Front wall of a furnace's hinged lid, 100 a year. Datum: the seam plane, z = 0, and the lid's middle, x = 0; depth counts back from the outer face.

The side walls' inner faces stand at x = ±298.5. The shut lid lands on two pads, 30 × 8, under its front corners, with tops at z = 0.76 and depth 4 to 12. A cap lands at z = 149. It has three hooks, 3 thick and 16 wide, at x = −250, 0 and 250, depth 12; their toes reach 5 further to +x. They drop in with the cap 5 mm to the left, then slide home under your top edge.

A handle is held by M6 screws from inside at (±84, 87), a latch by M3 screws at (±7, 21) into threaded steel behind the wall. With its struts dead, the lid loads the handle with 93 N and each pad with about 50 N. The skin reaches 45 °C.

Top, face and bottom are one blank of DC01, 1.52 mm thick, laser-cut and folded twice. Mild steel welds easily to the side walls and takes powder; at 45 °C neither suffers.

The lower fold stands 12 mm deep at z = 0.76, so it covers the pads to their full depth and carries the 50 N at each corner. The upper fold is 24 mm deep, with the hook slots along its middle. Each slot is 22 × 5 and lies 2.5 mm to the left of its hook. The hook and its toe, 21 mm together, drop through with half a millimetre at each end; after the slide the toe holds 4.5 mm of metal. The two folds also stiffen the 597 mm wall against the pull on the handle.

The handle's holes are 6.6 mm. Those for the latch are 4 mm, which lets its M3 screws find their threads behind the wall.

The part in build123d (millimetres):

```python
"""Lid front. Its outer face lies at y = -195, and depth runs from there to +y."""

from build123d import *

T15 = 1.52
T30 = 3.04
CLEAR = {3: 3.4, 4: 4.5, 5: 5.5, 6: 6.6, 8: 9, 12: 13.5}
FUR_W = 600
FUR_D = 390
SEAM = T15 / 2
RIM = 12
LID_H = 149
WALL_X = FUR_W / 2 - T15
HANDLE_L = 168
HANDLE_Z = 87
CAP_HOOK_W = 16
CAP_SLIDE = 5
CAP_FIXINGS_X = (-250, 0, 250)
LEDGE_SCREW_Z = 21
CUT = Mode.SUBTRACT
UP = (Align.CENTER, Align.CENTER, Align.MIN)
WAYS = {"+x": ((0, 1, 0), (1, 0, 0)), "-x": ((0, -1, 0), (-1, 0, 0)), "+y": ((-1, 0, 0), (0, 1, 0)),
        "-y": ((1, 0, 0), (0, -1, 0)), "+z": ((1, 0, 0), (0, 0, 1)), "-z": ((1, 0, 0), (0, 0, -1))}
HERE = [Location()]


def spot(x=0, y=0, z=0, way="+z"):
    """A place whose z points along way; on upright faces its y points up."""
    return Location(Plane((x, y, z), *WAYS[way]))


def on(frames, places):
    """Each of the places, taken in each of the frames."""
    frames = frames if isinstance(frames, list) else [frames]
    return [f * p for f in frames for p in (places if isinstance(places, list) else [places])]


def brick(w, h, z0, z1, at=HERE, r=0, mode=Mode.ADD):
    with BuildSketch() as outline:
        RectangleRounded(w, h, r) if r else Rectangle(w, h)
    extrude([p * outline.face() for p in on(at, Pos(0, 0, z0))], z1 - z0, mode=mode)


def rod(d, z0, z1, at=HERE, mode=Mode.ADD):
    with Locations(*on(at, Pos(0, 0, z0))):
        Cylinder(d / 2, z1 - z0, align=UP, mode=mode)


def bore(d, z0, z1, at=HERE):
    rod(d, z0, z1, at, CUT)


def window(w, h, z0, z1, at=HERE, r=0):
    brick(w, h, z0, z1, at, r, CUT)


def outline_of(points):
    """A face through points (u, v), or (u, v, radius) for a rounded corner."""
    with BuildSketch() as outline:
        with BuildLine():
            Polyline(*[p[:2] for p in points], close=True)
        make_face()
        for u, v, radius in (p for p in points if len(p) == 3):
            fillet(outline.vertices().sort_by_distance((u, v, 0))[0], radius)
    return outline.face()


def prism(points, start, end, plane=Plane.XY, mode=Mode.ADD):
    extrude(plane.offset(start) * outline_of(points), end - start, dir=plane.z_dir, mode=mode)


def folded(points, t, start, end, plane):
    """Bent sheet: one face runs through the points, and the metal lies to their left."""
    line = [Vector(p) for p in points]
    ways = [(b - a).normalized() for a, b in zip(line, line[1:])]
    near, far = [], []
    for p, a, b in zip(line, [ways[0], *ways], [*ways, ways[-1]]):
        q = p + Vector(-(a + b).Y, (a + b).X) * (t / (1 + a.dot(b)))
        radii = [(), ()] if a is b else [(2 * t,), (t,)] if a.cross(b).Z > 0 else [(t,), (2 * t,)]
        near.append((p.X, p.Y, *radii[0]))
        far.append((q.X, q.Y, *radii[1]))
    prism(near + far[::-1], start, end, plane)


HALF_TURNS = [Rot(0, 0, 0), Rot(0, 0, 180)]
HALVES = [Rot(0, 0, 0), Rot(0, 180, 0)]  # base, lid
QUARTERS = on(HALVES, HALF_TURNS)
LATCH_HOLES = [spot(x, FUR_D / 2, -LEDGE_SCREW_Z, "+y") for x in (-7, 7)]
HANDLE_FEET = [Pos(s * HANDLE_L / 2, 0) for s in (-1, 1)]
HANDLE = spot(0, -FUR_D / 2, HANDLE_Z, "-y")
CAP_HOOKS = [Pos(x, RIM - FUR_D / 2, LID_H) for x in CAP_FIXINGS_X]

front = -FUR_D / 2
with BuildPart() as p:
    folded([(front + 2 * RIM, LID_H), (front, LID_H), (front, SEAM), (front + RIM, SEAM)], T15, -WALL_X, WALL_X, Plane.YZ)
    window(CAP_HOOK_W + CAP_SLIDE + 1, T30 + 2, -T15, 0, on(CAP_HOOKS, Pos(-CAP_SLIDE / 2, 0)), r=1)
    bore(CLEAR[6], -T15, 0, on(HANDLE, HANDLE_FEET))
    bore(4, -T15, 0, on(QUARTERS[3], LATCH_HOLES))

result = p.part
```
